Design the deck that carries one escapement: a guide block, the air cylinder that drives its blade, and a hose outlet below. 60 a year.

Datum: the blade's pocket at rest, x along its stroke, z = 0 on the deck's top.
- Guide: covers x −12 to 62, y −14 to 38, less a corner cut off from (62, 21) to (45, 38). M4 screws at (−7, −9), (20, −9), (20, 28), (49, 22); 4 mm dowels at (8, −9), (54, 10).
- Cylinder bracket: M4 at (−79.5, ±15.5). The cylinder runs back to x = −159.5, its underside at z = 1.5. Its two air elbows, 10 mm across, point down past the deck's edge at (−153.5, −26.5) and (−90.5, −26.5).
- A small cylinder lies over x −66 to −26, y 9 to 36, its underside at z = 0.25.
- Outlet: M12 × 1 stud, 8.5 mm long, from below at (40, 0).
- Post below: 40 × 15 mm, centred at (0, −22.5), M6 threads at x = ±11. The deck must shift 3 mm each way in x on it.

The blade's cylinder pushes 100 N at z = 16 against a stop in the guide. Keep these two in line.

Guide and bracket mount on one flat face, post and outlet on the other, so a plate is enough. I take 10 mm 6061. It holds the outlet's 8.5 mm thread in full and leaves 3.5 mm under the sunk post screws.

The 100 N acts 21 mm above the deck's mid-plane and bends it between bracket and guide. Beside a post slot 59 mm of width is left: 2,100 N mm / (59 × 10² / 6) = 2.1 MPa, which is little. Over the 62 mm between them the deck bows by 2,100 × 62² / (2 × 69,000 × 59 × 10³ / 12) = 0.01 mm. The blade has 0.1 mm of play in the guide, so alignment is safe under load.

The outline is cut by laser. It is 222 mm long, narrows to 36 mm behind the bracket, and has 7 mm radii in the two inner corners. Threads, slots and dowel holes follow in one set-up on the mill, which puts the holes for guide and bracket in line. The bracket has no dowels and can shift 0.25 mm each way on its M4 screws, so tighten these last, once the blade runs freely by hand over its whole stroke. Dowel holes are 3.98 mm, for a press fit.

Two stepped slots along x give 3 mm each way on the post. Their upper step, 11 mm wide and 6.5 mm deep, hides the M6 heads below the face that the guide's stack lies on.

The part in CadQuery (millimetres):

```python
"""Station plate A."""

import cadquery as cq

CLEAR = {3: 3.4, 4: 4.5, 5: 5.5, 6: 6.6, 8: 9, 10: 11, 12: 13.5}  # ISO 273, medium
COUNTERBORE = {4: 8, 5: 10, 6: 11, 8: 15}
DOWEL_TIGHT = 3.98
STROKE = 40
SHUTTLE_PIN_X = -59
GUIDE_SCREWS, GUIDE_DOWELS = [(-7, -9), (20, -9), (20, 28), (49, 22)], [(8, -9), (54, 10)]
FORK_PIN = 21
CYL_NOSE = 4.5
NOSE_X = SHUTTLE_PIN_X - FORK_PIN - CYL_NOSE
BRACKET_T = 10
BRACKET_SCREW = 15.5
DECK_T, DECK_SUNK, DECK_TRAVEL = 10, 6.5, 6  # thickness, depth of the slots' upper step, whole travel on the post
STATION_OUTLINE = [(-160, -18), (-90, -18), (-76, -32), (62, -32), (62, 21), (45, 38), (-72, 38), (-92, 18), (-160, 18)]
POST_SCREW = 11
POST_AT = (0, -22.5)

POST_SCREWS = [(POST_AT[0] + x, POST_AT[1]) for x in (-POST_SCREW, POST_SCREW)]
BRACKET_SCREWS = [(NOSE_X + BRACKET_T / 2, y) for y in (-BRACKET_SCREW, BRACKET_SCREW)]

plate = (
    cq.Workplane("XY")
    .polyline(STATION_OUTLINE)
    .close()
    .extrude(-DECK_T)
    .edges("|Z")
    .edges(cq.selectors.BoxSelector((-100, -21, -DECK_T - 1), (-80, 21, 1)))
    .fillet(7)
)

plate = (
    plate
    .pushPoints(GUIDE_SCREWS + BRACKET_SCREWS)
    .hole(4)
    .pushPoints(GUIDE_DOWELS)
    .hole(DOWEL_TIGHT)
)

for width, depth in ((CLEAR[6], DECK_T), (COUNTERBORE[6], DECK_SUNK)):
    plate = plate.pushPoints(POST_SCREWS).slot2D(DECK_TRAVEL + width, width).cutBlind(-depth)

plate = plate.pushPoints([(STROKE, 0)]).hole(12)  # M12 x 1 for the hose outlet

result = plate
```
